- End piece of a carbon tube in a robot's levelling rod, where the rod's length is adjusted.
- Tube: 20 mm outside, 16 mm bore; its wall can take neither a thread nor a press fit.
- Adjuster: a steel stud whose end here is M12 x 1.25. Its other end has a coarser thread, so that a turn changes the rod by 0.5 mm.
- A thin lock nut, 18 mm across flats, tightens against this piece with 20 N m.
- Force along the rod: 300 N, push and pull.
- The rod swings with the arm, so keep it light and no thicker than the tube.
- 80 a year.

The threaded joint decides more than the rod's force here. A 15.7 mm spigot, 30 mm long, leaves a 0.15 mm glue gap in the 16 mm bore. Its bond area is π × 15.7 × 30 = 1,480 mm², so 300 N gives only 0.2 MPa.

The M12 x 1.25 thread runs 25 mm deep. The wall outside it is (15.7 - 12)/2 = 1.85 mm, about 80 mm² of section. The rod's force gives only 4 MPa there, but the lock nut pulls the stud with about 20/(0.2 × 0.012) = 8.3 kN, or 100 MPa. 7075 is chosen for that.

The lock nut must not press on carbon, so a 3 mm collar of the tube's own diameter covers the tube's end. Its outer edge tapers to an 18 mm face for the nut.

The 10.8 mm core hole goes right through and vents the tube along the adjuster's loose thread during bonding. The piece is turned from bar and anodised.

The part in CadQuery (millimetres):

```python
"""Fine insert."""

import cadquery as cq

GLUE_LINE = 0.15
ROD_TUBE = (20, 16)
ROD_SPIGOT = 30
ROD_COLLAR = 3
ADJUSTER = 12
INSERT_THREAD = 25
FINE_CORE = 10.8


def spigot(tube, length):
    """It is bonded into a tube (outside, bore); stands on z = 0."""
    d = tube[1] - 2 * GLUE_LINE
    return cq.Workplane("XY").circle(d / 2).extrude(length).faces(">Z").edges().chamfer(1)


collar = (
    cq.Workplane("XY")
    .circle(ROD_TUBE[0] / 2)
    .extrude(-ROD_COLLAR)
    .faces("<Z")
    .edges()
    .chamfer(1)
)

result = (
    spigot(ROD_TUBE, ROD_SPIGOT)
    .union(collar)
    .faces(">Z")
    .workplane()
    .hole(FINE_CORE)  # drilled through, to vent the tube
    .faces("<Z")
    .workplane()
    .hole(ADJUSTER, INSERT_THREAD)
)
```
